This part carries one hip arm of a walking exoskeleton along two level rods, 24.94 mm in diameter and 80 mm apart one above the other, so that the hip width can be set and then clamped by a knob with an M8 x 20 stud. Measured from midway between the rods, the arm's plate takes M8 screws 31 and 51 mm forward, 31 above and below; a lead screw runs along the middle, its nut having a 10.2 mm body and a flange with four M3 on a 16 mm circle at the plate's side, and at the narrowest setting the part must stop against a bracket 40 mm from the plate, from which an 18 mm collar, turning in a 22 mm circle with its screw's head, stands 10 mm proud. A patient leaning on the handgrip puts 490 N on it 643 mm ahead of the rods, and the yearly need is 200.

The leaning patient sets the load: 490 N x 643 mm = 315 N m, which the rods take as a couple of 3.9 kN each. On a bore 25 mm wide and 40 long that is only 4 MPa, so plain bores in 6061-T6 serve, anodised and without bushes.

The block is sawn from flat bar, 90 x 40 x 130 mm. Its 40 mm is the distance between bracket and plate, so the block itself is the inner stop. Both 25 mm bores are made in one set-up, because an error in their spacing would jam it. The play is 0.06 mm.

A recess of 23 mm, 11 deep, swallows the collar. The four M8 threads are 20 mm deep, as they are cut in aluminium.

Top and bottom both have a tapped M8 hole leading to a rod. The knob uses the lower one, so the same block, turned over, fits the other side.

The model, in CadQuery:

```python
"""Slider. The origin lies midway between the rods, on the face toward the bracket; -x is forward, y is up, and z runs along the rods toward the plate."""

import math
import cadquery as cq


def sin(degrees):
    return math.sin(math.radians(degrees))


def cos(degrees):
    return math.cos(math.radians(degrees))


def tan(degrees):
    return math.tan(math.radians(degrees))


def circle_of(d, count, first=0):
    """Evenly spaced places on a bolt circle."""
    return [(d / 2 * cos(first + 360 * k / count), d / 2 * sin(first + 360 * k / count)) for k in range(count)]


def grid_of(xs, ys):
    return [(x, y) for x in xs for y in ys]


def both(*values):
    """Each value, and its twin on the other side."""
    return [side * v for v in values for side in (-1, 1)]


PITCH = {3: 0.5, 4: 0.7, 5: 0.8, 6: 1, 8: 1.25, 10: 1.5, 12: 1.5, 16: 1.5}  # M12 and M16 are fine threads; this part uses M3 and M8
CORE = {3: 2.5, 4: 3.3, 5: 4.2, 6: 5, 8: 6.8, 10: 8.5, 12: 10.5, 16: 14.5}
LEAD = 0.5  # lead-in of the rod bores
WIDTH_ROD_D = 25
WIDTH_ROD_GAP = 80
SLIDER_T, SLIDER_DEEP, SLIDER_H, SLIDER_REAR = 40, 90, 130, 27
SLIDER_SCREWS = grid_of((-51, -31), both(31))  # from the middle between the rods
WIDTH_NUT_D = 10.2
WIDTH_NUT_SCREWS = circle_of(16, 4, 45)
WIDTH_COLLAR = (18, 9)
COLLAR_ROOM = 23


def tap(places, d, depth):
    """Blind tapped holes in the face toward the plate, drilled three pitches deeper than the thread."""
    core = CORE[d] / 2
    deep = depth + 3 * PITCH[d]
    hole = (
        cq.Workplane("XZ")
        .polyline([(0, 0), (d / 2, 0), (d / 2, -depth), (core, -depth), (core, -deep), (0, -deep - core / tan(59))])
        .close()
        .revolve(360, (0, 0, 0), (0, 1, 0))
        .val()
    )
    return (
        cq.Workplane("XY", origin=(0, 0, SLIDER_T))
        .pushPoints(places)
        .eachpoint(lambda loc: hole.moved(loc), useLocalCoordinates=True)
    )


slider = (
    cq.Workplane("XY", origin=(SLIDER_REAR - SLIDER_DEEP / 2, 0, SLIDER_T / 2))
    .box(SLIDER_DEEP, SLIDER_H, SLIDER_T)
    .edges("|Y")
    .fillet(2)
)

rods = (
    cq.Workplane("XY")
    .pushPoints([(0, y) for y in both(WIDTH_ROD_GAP / 2)])
    .circle(WIDTH_ROD_D / 2)
    .extrude(SLIDER_T)
)
slider = slider.cut(rods).faces("<Z or >Z").edges("%CIRCLE").chamfer(LEAD)

slider = slider.cut(cq.Workplane("XY").circle((WIDTH_NUT_D + 0.3) / 2).extrude(SLIDER_T))
slider = slider.cut(cq.Workplane("XY").circle(COLLAR_ROOM / 2).extrude(WIDTH_COLLAR[1] + 2))  # room for the lead screw's collar
slider = slider.cut(tap(WIDTH_NUT_SCREWS, 3, 8))
slider = slider.cut(tap(SLIDER_SCREWS, 8, 20))

for side in (-1, 1):  # the knob goes in the lower one, so that one slider serves both sides
    slider = slider.cut(
        cq.Workplane("XZ", origin=(0, side * SLIDER_H / 2, SLIDER_T / 2))
        .circle(8 / 2)
        .extrude(side * (SLIDER_H - WIDTH_ROD_GAP) / 2)
    )

result = slider
```
